Each of the machine's two swinging arms turns on a hub; design one that serves both, 500 a year. The arm weighs up to 16 kg and swings up to 107° at 30°/s. Torque reaches 56 N m.

Distances run along the pivot axis from the fixed bracket's face.
- A spindle carries two bearings, 80 × 100 × 10, at 6 to 16 and 62 to 72.
- A belt pulley, bore 112, lies at 2 to 27. It has six M5 threads on a 133 circle, open toward the arm.
- An encoder's scale ring, bore 146 and 7 wide, sits at 27.5 to 34.5.
- On one arm a 6 mm lever with a 120.4 bore lies against the hub at 35, under the pulley's screws.
- The arm's frame starts at 74 and has a recess 120 across and 2 deep. It must go back in the same angular position after service.

Play at the bearings shows at the patient's eye.

Everything here is round about one axis, so the hub is turned from aluminium tube.

Inside, a rib 94 across stands between the two bearing seats. The seats are bored to 100.04: thin-section rings would be squeezed out of round by a press fit, so they are set in retaining compound, which also takes up the rings' play in their seats.

By itself the compound leaves the bearings' own radial clearance, 0.01 to 0.03 mm in the normal class. Over the 56 mm between the bearings that tilts the arm by up to 0.03 / 56 = 0.0005 rad each way, or 0.3 mm at its end, 558 mm out, which shows at the eye. So the rib ends at 61.5, 0.5 mm short of the second bearing. The inner rings are clamped on their 46 mm spacer, which sets the bearings' distance, and the outer rings are squeezed lightly toward each other while the compound sets, which leaves the balls no play.

Outside, one flange, 146 across and 8 thick, does three jobs. The pulley is centred on the 112 seat and screwed against one face, the lever lies on the other, and the scale ring sits on the rim. At 56 N m each of six screws on the 133 circle sees 56 / (6 × 0.0665) = 140 N.

The 120 end reaches 76 and centres the arm's frame in its recess. Six M5 threads on a 110 circle leave about 2.5 mm of metal on either side. A reamed 4 mm hole on the same circle takes a pin that keeps the angle.

The 120 end measures 119.96, the same fit as the pulley's seat, so the frame can sit 0.02 mm off centre. Against the pin, 55 mm from the axis, that turns it by 0.02 / 55 = 0.00036 rad each way, or 0.2 mm at the arm's end. An end of 119.84 would go in more easily, but makes that 0.8 mm. The pin is 0.03 mm thinner than its hole, which adds 0.015 / 55 × 558 = 0.15 mm, so about 0.35 mm is left. To take that out, the frame must be turned against the pin, always the same way, before its screws are tightened.

CAD program (CadQuery, mm):

```python
"""Hub. Its thin-section bearings are set in retaining compound."""

import math
import cadquery as cq

PIVOT_BEARING, PIVOT_BEARINGS_Z = (80, 100, 10), (6, 62)  # 61816
HUB_D, HUB_PCD, HUB_END, HUB_FLANGE_D, HUB_FLANGE_Z, PULLEY_SEAT, PULLEY_PCD = 120, 110, 76, 146, (27, 35), 112, 133
LEVER_CLOCK = 234
PITCH = {3: 0.5, 4: 0.7, 5: 0.8, 6: 1, 8: 1.25, 12: 1.75, 16: 2}
TAP_DRILL = {3: 2.5, 4: 3.3, 5: 4.2, 6: 5, 8: 6.8, 12: 10.2, 16: 14}
CLEARANCE = {3: 3.4, 4: 4.5, 5: 5.5, 6: 6.6, 8: 9}


def clock(radius, angle):
    return -radius * math.sin(math.radians(angle)), radius * math.cos(math.radians(angle))


def circle(pcd, count, start=0):
    return [clock(pcd / 2, start + 360 * k / count) for k in range(count)]


def thread_depth(d, length, grip):
    return math.ceil(length - grip + 2 * PITCH[d])


PULLEY_CIRCLE = circle(PULLEY_PCD, 6)
PULLEY_SCREW_D = 5
ARM_FRAME_CIRCLE = circle(HUB_PCD, 6, 139 - LEVER_CLOCK)
ARM_FRAME_SCREW_D, ARM_FRAME_SCREW_LENGTH, ARM_FRAME_GRIP = 5, 20, 8
ARM_DOWEL_CLOCK = 109 - LEVER_CLOCK
ARM_DOWEL_D, ARM_DOWEL_LENGTH, ARM_DOWEL_OUT = 4, 16, 7
LEAD_IN = 0.5

seat_r, rib_r, (z0, z1) = PIVOT_BEARING[1] / 2 + 0.02, PIVOT_BEARING[1] / 2 - 3, HUB_FLANGE_Z
# The rib ends 0.5 short of the second bearing, so that the outer rings can be squeezed toward each other while the compound sets.
first, second, start = PIVOT_BEARINGS_Z[0] + PIVOT_BEARING[2], PIVOT_BEARINGS_Z[1] - 0.5, 4

# Half the section, as radius and z.
hub = (
    cq.Workplane("XZ")
    .polyline([
        (seat_r + LEAD_IN, start),
        (PULLEY_SEAT / 2 - 1, start),
        (PULLEY_SEAT / 2 - 0.02, start + 1),
        (PULLEY_SEAT / 2 - 0.02, z0),
        (HUB_FLANGE_D / 2, z0),
        (HUB_FLANGE_D / 2, z1),
        (HUB_D / 2 - 0.02, z1),
        (HUB_D / 2 - 0.02, HUB_END - LEAD_IN),
        (HUB_D / 2 - LEAD_IN, HUB_END),
        (seat_r + LEAD_IN, HUB_END),
        (seat_r, HUB_END - LEAD_IN),
        (seat_r, second),
        (rib_r, second),
        (rib_r, first),
        (seat_r, first),
        (seat_r, start + LEAD_IN),
    ])
    .close()
    .revolve(360, (0, 0, 0), (0, 1, 0))
)

# Clearance holes for the pulley screws.
hub = (
    hub.copyWorkplane(cq.Workplane("XY", origin=(0, 0, z1)))
    .pushPoints(PULLEY_CIRCLE)
    .hole(CLEARANCE[PULLEY_SCREW_D])
)

# Tapped holes for the arm frame, blind with room under the tap.
depth = thread_depth(ARM_FRAME_SCREW_D, ARM_FRAME_SCREW_LENGTH, ARM_FRAME_GRIP)
hub = (
    hub.copyWorkplane(cq.Workplane("XY", origin=(0, 0, HUB_END)))
    .pushPoints(ARM_FRAME_CIRCLE)
    .hole(ARM_FRAME_SCREW_D, depth)
    .pushPoints(ARM_FRAME_CIRCLE)
    .hole(TAP_DRILL[ARM_FRAME_SCREW_D], depth + math.ceil(2 * PITCH[ARM_FRAME_SCREW_D]))
)

# The dowel's hole goes one diameter past its end.
hub = (
    hub.copyWorkplane(cq.Workplane("XY", origin=(0, 0, HUB_END)))
    .pushPoints([clock(HUB_PCD / 2, ARM_DOWEL_CLOCK)])
    .hole(ARM_DOWEL_D, ARM_DOWEL_LENGTH - ARM_DOWEL_OUT + ARM_DOWEL_D)
)

result = hub
```
